Behind a servo motor's winding, connections must be kept in order and away from the spinning rotor; 1,500 sets are built a year. The datum is the rear end of twelve plastic coil supports, evenly spaced with one at the top, whose inner faces are flats 46.6 from the axis and whose outer walls are 25 wide and 1.8 thick, starting at radius 65.1. A fixed bearing hub 82 across begins 31.5 behind the datum, and the housing is 146 across inside. Four leads, 3.2 thick, come in from above at 11.5 behind the datum and run round, three to their coils and one to an earth terminal behind; jumpers 2.6 thick link the coils of three phases. The jumpers are varnished in place, the leads are tied afterwards, and all of it runs warm.

One moulding can be wall, wire rack and tie rail, so I use PBT-GF30 V0 in a two-plate mould, with 1 degree of draft on rim, combs and the outside of the tube, and 0.9 in its bore.

A tube with a 1.8 wall enters the coil supports by 4 and runs 37 back. It overlaps the fixed hub by 5.5 with over 2 of clearance, so a loose wire has no straight way to the rotor.

Twelve combs stand over the slots. Each has three notches 2.7 wide at radius 52.5, 56.5 and 60.5, one track for each phase, so jumpers of different phases never cross in a comb. A rim 15 high outside them gives the leads a wall to be tied to. At the top it drops to 6 over a width of 36, where the leads come in.

A key 9.35 wide drops between two outer supports and sets the combs to the slots.

The model, in build123d:

```python
"""Lead guard."""

from functools import cache
from math import acos, cos, radians, sin, tan
from build123d import *

DRAFT = 1
CORE_DRAFT = 3
LEAD_IN = 0.5
JUMPER_D = 2.6
TEETH = 12
TOOTH_W = 13.5
SLOT_FLOOR = 65
HALF_SLOT = 180 / TEETH
INNER_CHEEK = 46.6
GUARD_WALL = 1.8
GUARD_PILOT = 4
GUARD_L = 37
RIM_H, RIM_GATE_W, RIM_GATE_H, COMB_H, COMB_DEPTH = 15, 36, 6, 8.2, 3
JUMPER_TRACKS = (52.5, 56.5, 60.5)


def polar(radius, angle):
    return radius * cos(radians(angle)), radius * sin(radians(angle))


def spun(point, angle):
    """A corner (x, y, radius) turned about the origin."""
    c, s = polar(1, angle)
    return (point[0] * c - point[1] * s, point[0] * s + point[1] * c, *point[2:])


def lean(height, angle=CORE_DRAFT):
    return height * tan(radians(angle))


def rounding(before, corner, after):
    """Start, middle and end of the arc that rounds a corner (x, y, radius)."""
    p = Vector(corner[:2])
    a, b = (Vector(before[:2]) - p).normalized(), (Vector(after[:2]) - p).normalized()
    half, radius = acos(a.dot(b)) / 2, corner[2]
    return p + a * (radius / tan(half)), p + (a + b).normalized() * (radius / sin(half) - radius), p + b * (radius / tan(half))


def outline(corners, plane=Plane.XY):
    """A face through corners (x, y) or, rounded, (x, y, radius)."""
    runs = [rounding(corners[k - 1], c, corners[(k + 1) % len(corners)]) if len(c) > 2 else (Vector(c),) for k, c in enumerate(corners)]
    with BuildSketch(plane) as face:
        with BuildLine():
            for run, following in zip(runs, runs[1:] + runs[:1]):
                if len(run) > 1:
                    ThreePointArc(*run)
                if (run[-1] - following[0]).length > 1e-6:
                    Line(run[-1], following[0])
        make_face()
    return face.sketch


def half_section(corners):
    """The section to revolve about Z, through corners (r, z) or (r, z, radius)."""
    return outline(corners, Plane.XZ)


def inside_corners(builder):
    """The sharp inside edges that the last feature has left."""
    part, new, corners = builder.part, builder.edges(Select.NEW), []
    rims = [(face, set(face.edges())) for face in part.faces()]
    for edge in part.edges():
        if any(other.distance_to(edge @ 0.5) < 1e-4 for other in new):
            normals = [face.normal_at(edge @ 0.5) for face, rim in rims if edge in rim]
            if normals[0].dot(normals[-1]) < 0.9 and part.is_inside(edge @ 0.5 + (normals[0] - normals[-1]).normalized() * 0.05):
                corners.append(edge)
    return corners


OUTER_CHEEK, OUTER_CHEEK_W = SLOT_FLOOR + 0.1, 2 * TOOTH_W - 2
GUARD_R, RIM_R, GUARD_KEY_ANGLE = INNER_CHEEK - 0.1, OUTER_CHEEK + GUARD_WALL, 285


@cache
def make_lead_guard():
    """Stands on the rear end of the coil supports, at z = 0; Z points to the rear and Y up. Its tube reaches over the fixed bearing hub, twelve combs hold the jumpers, and the leads are tied inside its rim."""
    bore, narrowing, notch = GUARD_R - GUARD_WALL, lean(GUARD_L, DRAFT), JUMPER_D + 0.1
    with BuildPart() as comb:
        with BuildSketch():
            with Locations(((GUARD_R + RIM_R - GUARD_WALL) / 2, 0)):
                Rectangle(RIM_R - GUARD_R, GUARD_WALL)
        extrude(amount=COMB_H, taper=DRAFT)
        with BuildSketch(Plane.XY.offset(COMB_H - COMB_DEPTH)):
            with Locations(*[(track, 0) for track in JUMPER_TRACKS]):
                Rectangle(notch, 2 * GUARD_WALL)
        extrude(amount=COMB_DEPTH + 1, taper=-DRAFT, mode=Mode.SUBTRACT)
    with BuildPart() as guard:
        revolve(half_section([(OUTER_CHEEK, 0), (RIM_R, 0), (RIM_R - lean(RIM_H, DRAFT), RIM_H), (OUTER_CHEEK + lean(RIM_H, DRAFT), RIM_H)]), Axis.Z)
        # the leads come in over a low part of the rim
        extrude(outline([(-RIM_GATE_W / 2 - 2, RIM_H), (-RIM_GATE_W / 2, RIM_GATE_H, 2), (RIM_GATE_W / 2, RIM_GATE_H, 2), (RIM_GATE_W / 2 + 2, RIM_H)], Plane.XZ), RIM_R + 1, dir=(0, 1, 0), mode=Mode.SUBTRACT)
        revolve(half_section([(bore, -GUARD_PILOT), (GUARD_R - LEAD_IN, -GUARD_PILOT), (GUARD_R - 0.1, 1 - GUARD_PILOT), (GUARD_R, 0), (GUARD_R - narrowing, GUARD_L), (bore - narrowing, GUARD_L)]), Axis.Z)
        with PolarLocations(0, TEETH, HALF_SLOT):
            add(comb.part)
        fillet([edge for edge in inside_corners(guard) if abs((edge % 0.5).Z) > 0.9], GUARD_WALL / 3)
        # a key between the outer walls of two coil supports sets the combs over the slots
        with BuildSketch():
            with PolarLocations(OUTER_CHEEK + GUARD_WALL / 2 - 0.05, 1, GUARD_KEY_ANGLE):
                Rectangle(GUARD_WALL - 0.3, -2 * spun((OUTER_CHEEK, OUTER_CHEEK_W / 2), -HALF_SLOT)[1] - 0.2)
        extrude(amount=-GUARD_WALL, taper=CORE_DRAFT)
    return guard.part


result = make_lead_guard()
```
